Three steel planet gears in a greased gearbox need something hard to run against on their inner side, or they drift onto the end of a turning hub. Take the housing's shoulder as datum: there its bore steps from 60 to 65 mm. The planets are 18.4 mm across, turn on a 40.8 mm circle, and have their faces 0.8 mm from the shoulder. A fixed ring gear, 56 mm inside, begins 0.7 mm from it. A hub of 31.6 mm turns inside the housing, its end level with the shoulder. The gears are straight-toothed, so only light, stray end thrust arises. One per gearbox, 600 a year.

With 0.7 mm between shoulder and ring gear, only a flat ring fits. It is laser cut from hard spring-steel strip 0.46 mm thick, so the running face is hard without heat treatment after cutting.

The thickness leaves 0.24 mm to the ring gear and 0.34 mm to the planets. The ring gear overlaps its rim, so the ring is captive and needs no fastening.

The outside is 64.6 mm, 0.2 mm clear of the bore all round. The 33 mm hole is 0.7 mm wider all round than the turning hub, so the hub's end can't rub on the ring. The planets reach out to 29.6 mm radius, just inside the 30 mm where the shoulder starts, so the ring carries their thrust as a thin disc resting on its rim. That is acceptable only because straight teeth push so little along the axis.

CAD program (build123d, mm):

```python
"""First thrust ring."""

from build123d import *

FOIL = 0.46  # thickness of the spring-steel strip
RING_D = 65
THRUST_RINGS = {"First thrust ring": (33, RING_D - 0.4), "Second thrust ring": (26.2, 55.4)}  # bore and outside
UP = (Align.CENTER, Align.CENTER, Align.MIN)


def make_washer(bore, d, thickness, split=False):
    with BuildPart() as washer:
        Cylinder(d / 2, thickness, align=UP)
        Hole(bore / 2)
        if split:
            with Locations(Location((d / 2, 0, thickness / 2), (30, 0, 0))):
                Box(d - bore + 1, 0.5, 4 * thickness, mode=Mode.SUBTRACT)
    return washer.part


result = make_washer(*THRUST_RINGS['First thrust ring'], FOIL)
```
